A heated valve block is screwed to the sheet wall of an instrument, and has to stand off it at two points. This part goes round each screw.
- Distance from the wall's inner face to the block: 8.5 mm. It sets how far the block's ports reach out through the wall.
- An M4 screw passes through, and may press the part with 2 kN.
- The block is at 180 °C, the wall at about 40 °C. The block's heater has only 100 W, so little heat may cross.
- An insulating hood round the block has slots 13 mm wide at these places.
- The distance must stay the same through years of heating and cooling.
- Two per instrument: 80 a year.

Two things are asked of a short tube: it must block heat, and keep its length under a tight screw at 180 °C. A plastic would creep. Stainless steel would stay firm, but at 16 W/m K it would pass 16 × 97 mm² × 140 K / 8.5 mm = 26 W at each point, half the heater's power for the pair. Machinable ceramic, at about 1.5 W/m K, passes 2.4 W.

It is turned to 12 mm outside, which leaves 0.5 mm on each side in the hood's slot, with a 4.5 mm bore for the M4 screw. The length is 8.5 mm, as the block's place demands.

The outer edges have 0.4 mm chamfers, since a sharp ceramic edge chips. The end faces keep 83 mm², so 2 kN press them with 24 MPa. Ceramic takes that well in compression, and the screw never puts it in tension.

The part in FreeCAD (millimetres):

```python
"""Manifold spacer."""

import FreeCAD as App
import Part
from FreeCAD import Vector

CLEAR = {2.5: 2.9, 3: 3.4, 4: 4.5, 5: 5.5, 6: 6.6}
SHEET = 1.5
MANIFOLD_X = 10
SPACER_D = 12


def ring(outer, inner, start, end):
    base = Vector(0, 0, start)
    height = end - start
    return Part.makeCylinder(outer / 2, height, base).cut(
        Part.makeCylinder(inner / 2, height, base)
    )


bore = CLEAR[4]
long = MANIFOLD_X - SHEET
d = SPACER_D

spacer = ring(d, bore, 0, long)
rims = [
    e for e in spacer.Edges
    if isinstance(e.Curve, Part.Circle) and abs(e.Curve.Radius - d / 2) < 1e-6
]
spacer = spacer.makeChamfer(0.4, rims)

result = spacer
Part.show(result)
```
